- Turning base of a cassette platform, between a spindle and a hinged tray. Drawn upside down. Datum: top face; x, y from the middle of a Ø200 aluminium drum, joined to it by eight tabs.
- Spindle at (-19, 19): pilot Ø45.96, flange Ø68, three M4 and a 3 mm dowel at radius 28.5 mm.
- Hinge: bushes with Ø7.53 stems press in at x 82, 11.5 mm below the top, in faces whose outsides are at y ±105. A 2.5 mm key pin, pressed into the face at y +105 at x 76, level with the bushes, keeps that end's bush and washer from turning.
- Tray: floor 20 mm below the top, inner walls at y ±119. It opens 35° and must stop there. When shut, its stud touches the underside at (-94, 0).
- On top: stop dog, M5 at (-79.1, -27.0), dowel at (-73.5, -6.5); sensor flag, M3 at (-0.1, -76.8) and (-10.4, -80.6), dowel at (5.1, -47.2); earth stud, M3 at (13, 88); cable clips, M3 at (18.5, 50.5) and (55.8, 32.2).
- A cable plug passes at (82, 26), through a grommet for a 16 mm hole.
- Load: 100 N, 180 mm from the spindle. 150 a year.

Most of this part is a flat face with holes, plus two upright faces for the hinge. Laser-cut 2.5 mm sheet with two folded flanges gives just that. 5052 bends and welds well, which the drum needs.

The flanges are 17 mm deep, so they carry the bushes and clear the tray's floor by 3 mm. They also stiffen the long edges. Behind the hinge their lower edge slopes at 35°. With the tray open, this heel lies flat on the tray's floor and is the end stop.

The laser leaves about 0.3 mm of play round the pilot and the 3 mm dowels. Eight slots take the drum's tabs. The bush seats are reamed in line after welding, so the heat can't put them out of line; the pressed pins' seats are reamed then too. The pan is anodised together with the drum, with its seats masked, and the top face round the earth stud too, as its nut needs bare metal. A further Ø44 opening lies at (46, -26).

The part in build123d (millimetres):

```python
"""Base pan."""

import math
from build123d import *

HALF_WIDTH = 122
FLOOR_Z = 17
LEVER_Y = 26
PAN_Z, PAN_T, PAN_BEND_R, PAN_DEEP = 37, 2.5, 2.5, 17
PAN_FRONT_X, PAN_BACK_X, PAN_FLAT, PAN_NOSE_R = -102, 101, 100, 11
PAN_HOLE_AT, PAN_HOLE_D = (46, -26), 44
GROMMET_HOLE_D = 16
DRUM_D = 200
DRUM_T, DRUM_TAB_W = 3, 5
DRUM_FEET = 8
EARTH_AT = (13, 88)
HINGE_X, HINGE_Z = 82, 25.5
HINGE_OPEN = 35
HINGE_FLOAT = 0.8
BUSH_D = 7.5
BUSH_FLANGE_T = 2.7
WEAR_WASHER_T = 2
KEY_PIN_R = 6
AXIS_X, AXIS_Y = -19, 19
DISC_SCREW_R = 28.5
DISC_SCREW_COUNT = 3
PILOT_D = 46
CUT_PLAY = 0.3
STOP_ANGLE = 173
STOP_R = 54
DOG_SCREW_Y = 53
DOG_DOWEL_AT = (-3, 32)
FLAG_ANGLE = 290
FLAG_SCREW_R = 96.5
FLAG_SCREW_PITCH = 11
FLAG_SCREW_Y = -20.5
FLAG_DOWEL_R = 70.5  # close behind the blade, it keeps the blade on the sensors' circle
PAN_CLIP_AT = (49, 40)
HINGE_CLIP_AT = (76, 10)
SMALL_M = 3  # sensor flag, earth stud and cable clips
DISC_M = 4
DOG_M = 5
CLEAR = {3: 3.4, 4: 4.5, 5: 5.5}
DOWEL_D = 3
SMALL_DOWEL_D = 2.5
SEAT_GRIP = 0.02  # seats of pressed dowels are so much under size
SMALL_SEAT_D = SMALL_DOWEL_D - SEAT_GRIP
PAN_OUTSIDE = PAN_FLAT + PAN_BEND_R + PAN_T
HINGE_BOSS_Y = [PAN_OUTSIDE - PAN_T - BUSH_FLANGE_T - room for room in (HINGE_FLOAT, WEAR_WASHER_T)]  # the first end floats, the second locates the tray
DOWN = (Align.CENTER, Align.CENTER, Align.MAX)
SIDES = (-1, 1)
AXIS = Pos(AXIS_X, AXIS_Y)


def polar(radius, angle):
    return radius * math.cos(math.radians(angle)), radius * math.sin(math.radians(angle))


def bolt_circle(radius, count, start):
    return [polar(radius, start + 360 * k / count) for k in range(count)]


DISC_SCREWS = bolt_circle(DISC_SCREW_R, DISC_SCREW_COUNT, 180)
DRUM_TABS = [Rot(Z=360 * (k + 0.5) / DRUM_FEET) * Pos((DRUM_D - DRUM_T) / 2, 0) for k in range(DRUM_FEET)]
FLAG = AXIS * Rot(Z=FLAG_ANGLE)
FLAG_SCREWS = [FLAG * Pos(FLAG_SCREW_R, FLAG_SCREW_Y + side * FLAG_SCREW_PITCH / 2) for side in SIDES]
FLAG_DOWEL = FLAG * Pos(FLAG_DOWEL_R, 0)
DOG = AXIS * Rot(Z=STOP_ANGLE) * Pos(STOP_R, 0)
HINGE_ENDS = [Pos(HINGE_X, 0, HINGE_Z) * Rot(X=-90 * side) for side in SIDES]  # z points outward
PIVOTS = [end * Pos(Z=y) for end, y in zip(HINGE_ENDS, HINGE_BOSS_Y)]
BUSH_SEATS = [Pos(Z=-PAN_Z) * end * Pos(Z=PAN_OUTSIDE) for end in HINGE_ENDS]  # in the pan
FRICTION_END = HINGE_ENDS[1]
WEAR_WASHERS = [PIVOTS[1] * Rot(Z=-90), FRICTION_END * Pos(Z=PAN_OUTSIDE)]  # on the tray's half of the hinge, on the pan
KEY_PINS = [washer * Pos(-KEY_PIN_R, 0) for washer in WEAR_WASHERS]
CLIP_HOLES = [AXIS * Pos(*polar(*at)) for at in (PAN_CLIP_AT, HINGE_CLIP_AT)]


def blind_hole(d, depth):
    Cylinder(d / 2, depth, align=DOWN, mode=Mode.SUBTRACT)


def flange_outline():
    """The pan from the side, below its top. The sloping heel lands on the tray's floor when the hinge is open."""
    lean, axis_deep = math.radians(HINGE_OPEN), PAN_Z - HINGE_Z
    heel_x = HINGE_X + (HINGE_Z - FLOOR_Z - (PAN_DEEP - axis_deep) * math.cos(lean)) / math.sin(lean)
    heel_h = (PAN_BACK_X - heel_x) * math.tan(lean)
    with BuildSketch() as side:
        Polygon((PAN_FRONT_X, 0), (PAN_FRONT_X, -PAN_DEEP), (heel_x, -PAN_DEEP), (PAN_BACK_X, heel_h - PAN_DEEP), (PAN_BACK_X, 0), align=None)
        fillet(side.vertices().sort_by_distance((PAN_FRONT_X, -PAN_DEEP, 0))[0], PAN_NOSE_R)
    return side.sketch


with BuildPart() as pan:
    with BuildSketch(Plane.YZ.offset(PAN_FRONT_X)) as channel:
        Rectangle(2 * PAN_OUTSIDE, PAN_DEEP, align=(Align.CENTER, Align.MAX))
        fillet(channel.vertices().group_by(Axis.Y)[-1], PAN_BEND_R + PAN_T)
        with Locations((0, -PAN_T)):
            RectangleRounded(2 * (PAN_OUTSIDE - PAN_T), 2 * PAN_DEEP, PAN_BEND_R, align=(Align.CENTER, Align.MAX), mode=Mode.SUBTRACT)
    extrude(amount=PAN_BACK_X - PAN_FRONT_X)
    with BuildSketch(Plane.XZ):
        add(flange_outline())
    extrude(amount=HALF_WIDTH, both=True, mode=Mode.INTERSECT)
    with Locations(*BUSH_SEATS):
        blind_hole(BUSH_D, PAN_T)
    with Locations(Pos(Z=-PAN_Z) * KEY_PINS[1], FLAG_DOWEL):
        blind_hole(SMALL_SEAT_D, PAN_T)
    with Locations(PAN_HOLE_AT):
        Hole(PAN_HOLE_D / 2)
    with Locations((HINGE_X, LEVER_Y)):
        Hole(GROMMET_HOLE_D / 2)
    with Locations(EARTH_AT, *CLIP_HOLES, *FLAG_SCREWS):
        Hole(CLEAR[SMALL_M] / 2)
    with Locations(DOG * Pos(0, DOG_SCREW_Y)):
        Hole(CLEAR[DOG_M] / 2)
    with Locations(DOG * Pos(DOG_DOWEL_AT), AXIS * Pos(DISC_SCREW_R, 0)):
        Hole((DOWEL_D + CUT_PLAY) / 2)
    with Locations(*DRUM_TABS):
        Box(DRUM_T + CUT_PLAY, DRUM_TAB_W + CUT_PLAY, PAN_T, align=DOWN, mode=Mode.SUBTRACT)
    with Locations(AXIS):
        Hole((PILOT_D + CUT_PLAY) / 2)
        with Locations(*DISC_SCREWS):
            Hole(CLEAR[DISC_M] / 2)

result = pan.part
```
